A robot's cast base has a rear window 92 mm wide and 104 mm high, and this piece closes it and carries the connections below, 800 a year. From the window's centre, eight M4 threads lie at 0 and ±52 mm across and 0 and ±57 mm up, none at the centre; a plug socket needs a 65 x 35 mm opening 28 mm below the centre with M4 screws on 83 x 32 mm, a battery holder hangs inside on two M3 screws 66 mm apart, and five M12 fittings with nuts 18 mm across flats go above the socket. Someone may pull the cables with 200 N at 127 mm from the outer face, and the place is hosed down.

The cable pull sets the thickness: 200 N at 127 mm is 25 N m. The socket's opening and its screws leave only 42 mm of the 115 mm width, and in 4 mm plate that section sees at most 227 MPa, just under the 235 MPa yield of S235. At 3 mm it would be 400 MPa.

The plate is 115 x 127 mm, laser-cut, and powder-coated black. The 4 mm also gives enough thread for the socket's M4 and the holder's M3 screws, so both are tapped straight into the plate and no loose nuts are needed.

Three of the M12 fittings stand in a row 22 mm apart, because their nuts measure 20.8 mm over the corners. Holes for the fittings are 12.4 mm and for the panel's own screws 4.5 mm.

The part in CadQuery (millimetres):

```python
"""Rear panel.

The origin is level with the base's foot, 66 below the window's centre. Seen from inside the base, X runs to the right and Y up; the outer face lies on Z = 0.
"""

import cadquery as cq

CLEARANCE = {3: 3.4, 4: 4.5, 5: 5.5, 6: 6.6, 8: 9}
WINDOW = (92, 104, 66)  # in the rear face: wide, high, middle
PANEL, PANEL_HOLES = (115, 127, 4), [(y, z) for y in (-52, 52, 0) for z in (9, WINDOW[2], 123) if y or z != WINDOW[2]]
SOCKET_HEIGHT = 38
SOCKET_HOLES = (83, 32)
SOCKET_CUTOUT = (65, 35)
AIR_PORTS, SIGNAL_PORT, PORT = [(-14, 84), (10, 107), (-12, 107), (-34, 107)], (33, 103), 12
BATTERY_HEIGHT = 64.5
HOLDER_HOLES = 33


def corners(wide, high, centre=(0, 0)):
    return [(centre[0] + a * wide / 2, centre[1] + b * high / 2) for a, b in ((-1, -1), (1, -1), (1, 1), (-1, 1))]


def oblong(wide, high, radius, thickness, centre=(0, 0)):
    """A plate with rounded corners, standing on Z = 0."""
    return (
        cq.Workplane("XY", origin=(*centre, 0))
        .rect(wide, high)
        .extrude(thickness)
        .edges("|Z")
        .fillet(radius)
    )


SOCKET_SCREWS = corners(*SOCKET_HOLES, (0, SOCKET_HEIGHT))
HOLDER_SCREWS = [(s * HOLDER_HOLES, BATTERY_HEIGHT) for s in (-1, 1)]
thickness = PANEL[2]

panel = oblong(*PANEL[:2], 4, thickness, (0, WINDOW[2]))
cutout = oblong(*SOCKET_CUTOUT, 3, thickness, (0, SOCKET_HEIGHT))

result = (
    panel.cut(cutout)
    .copyWorkplane(cq.Workplane("XY", origin=(0, 0, thickness)))
    .pushPoints(PANEL_HOLES)
    .hole(CLEARANCE[4])
    .pushPoints([*AIR_PORTS, SIGNAL_PORT])
    .hole(PORT + 0.4)
    # tapped M4 for the socket, M3 for the battery holder
    .pushPoints(SOCKET_SCREWS)
    .hole(4)
    .pushPoints(HOLDER_SCREWS)
    .hole(3)
)
```
